Design the iron core that carries the winding of a 2.2 kW, two-pole, three-phase motor for a vacuum pump, 200 V at 50 or 60 Hz.

- Datum: motor axis, and a shoulder of 124 mm bore in the frame on which the core's end rests.
- The frame is water-cooled aluminium with a 130 mm bore. It holds the core against 18 N m of peak torque, without play.
- The rotor's core spans 0 to 100 mm from the shoulder.
- A thin metal can, 71.8 mm outside, slides into the core's bore after the winding is potted in resin. No resin may work loose against it.
- 24 slots, each for 28 conductors of two 0.85 mm wires, inserted from the bore. Allow 0.5 mm at the slot walls for insulation and play.
- 1,500 a year.

Alternating flux would drive eddy currents in solid iron, so the core is a stack of 0.5 mm M400-50A sheets, stamped and interlocked, 100 mm long to match the rotor.

The slots are pear-shaped, 6.2 mm wide near the bore and 8 mm farther out. This keeps the teeth 4.3 mm wide over their length, so no part of a tooth chokes the flux. Within the 0.5 mm margin a slot offers about 72 mm², and its 32 mm² of copper fills 44%. Behind the slots, 14 mm of iron closes the flux path.

Each slot's mouth widens from 2.6 mm at the bore to 3.0 mm inside. Wires pass, and the hardened resin is keyed in.

The outside is ground to 130.1 mm for a shrink fit. Aluminium outgrows steel, but the 0.1 mm is used up only when both are 0.1 / (130 x 11e-6) = 70 K warmer than at assembly. The bore, ground to 72.2 mm, clears the can by 0.2 mm all round. Epoxy powder insulates slots and end faces.

CAD program (CadQuery, mm):

```python
"""Stator core."""

import math
import cadquery as cq

STATOR_D = 130
STATOR_BORE = 72.2
STACK_L = 100
SLOTS = 24
STATOR_SHRINK = 0.1
SLOT_ENDS = ((47, 8), (40.2, 6.2))
SLOT_MOUTH = ((35, 2.2), (38, 3.2))  # widens into the slot, so that the resin in it is keyed and can't work out against the can


def pear_slot(ends, length):
    """Pear-shaped slot on the x axis; each end is a radius and a width."""
    (outer, wide), (inner, narrow) = ends
    lean = math.asin((wide - narrow) / 2 / (outer - inner))
    (xo, yo), (xi, yi) = [(r - d / 2 * math.sin(lean), d / 2 * math.cos(lean)) for r, d in ends]
    return (
        cq.Workplane("XY")
        .moveTo(xi, -yi)
        .lineTo(xo, -yo)
        .threePointArc((outer + wide / 2, 0), (xo, yo))
        .lineTo(xi, yi)
        .threePointArc((inner - narrow / 2, 0), (xi, -yi))
        .close()
        .extrude(length)
    )


def slot_mouth(length):
    (r1, w1), (r2, w2) = SLOT_MOUTH
    return (
        cq.Workplane("XY")
        .polyline([(r1, -w1 / 2), (r2, -w2 / 2), (r2, w2 / 2), (r1, w1 / 2)])
        .close()
        .extrude(length)
    )


slot = pear_slot(SLOT_ENDS, STACK_L).union(slot_mouth(STACK_L)).val()

core = (
    cq.Workplane("XY")
    .circle((STATOR_D + STATOR_SHRINK) / 2)
    .circle(STATOR_BORE / 2)
    .extrude(STACK_L)
    .polarArray(0, 180 / SLOTS, 360, SLOTS)
    .eachpoint(lambda loc: slot.moved(loc), combine="cut")
)

result = core
```
